Background: a narrow box behind the calf holds two load cells that slide up and down with their ropes. Each of its two open sides needs a cover. Therapists want to see the cells, and fingers must stay out.

From the middle of the side:
- The box's walls are 39.0 mm apart and 170 mm long. They are thin, and the cover should help to keep them apart.
- End blocks have M3 threads at 8.5 mm to each side, 79 mm up and down.
- The cells run on lines 5.25 mm to each side. Each has a guide with a tongue 4.4 mm wide that must run 2.5 mm deep in the cover and keep the cell from turning.
- On one side, each cell's lead comes out through the cover, with a 3.6 mm sleeve.
- Tongues and leads move between 45 mm below and 38 mm above the middle.

It gets knocked in use. One design for both sides, four a year.

The cover must be clear and survive knocks, so it is polycarbonate. It is routed from 3 mm sheet, which needs no tool of its own.

Two slots do both jobs. They are 5 mm wide, which gives the guide's tongue 0.3 mm a side and lets the lead's sleeve through. They are too narrow for a finger. At 120 mm they are longer than the travel at both ends, so neither tongue nor lead can strike an end. 5.5 mm of sheet remains between them.

The sheet's 3 mm thickness takes the tongue's 2.5 mm without letting it stand out.

The width is 38.9 mm, so the cover lies between the walls with 0.1 mm of play and props them apart. The pattern is symmetrical, and one part fits both sides.

Four 3.4 mm clearance holes take the M3 screws. These need a dry locking patch, since liquid threadlocker cracks polycarbonate.

The model, in build123d:

```python
"""Box cover."""

from build123d import *

CLEAR = {2.5: 2.9, 3: 3.4, 4: 4.5, 5: 5.5, 6: 6.6}  # ISO 273 clearance holes
BOX_L = 170
BOX_W = 45
BOX_T = 3
BLOCK_W = BOX_W - 2 * BOX_T
BLOCK_AT = 79
COVER_PLAY = 0.1  # the covers lie between the walls, and brace them
COVER_SCREW_U = 8.5
LINE_U, SLOT_L, SLOT_D = 5.25, 120, 5
COVER_SCREWS = [(u, w) for u in (-COVER_SCREW_U, COVER_SCREW_U) for w in (-BLOCK_AT, BLOCK_AT)]

with BuildPart() as cover:
    with BuildSketch():
        RectangleRounded(BLOCK_W - COVER_PLAY, BOX_L, 1)
        with Locations((-LINE_U, 0), (LINE_U, 0)):
            SlotOverall(SLOT_L, SLOT_D, rotation=90, mode=Mode.SUBTRACT)
    extrude(amount=BOX_T)
    with Locations(*COVER_SCREWS):
        Hole(CLEAR[3] / 2)

result = cover.part
```
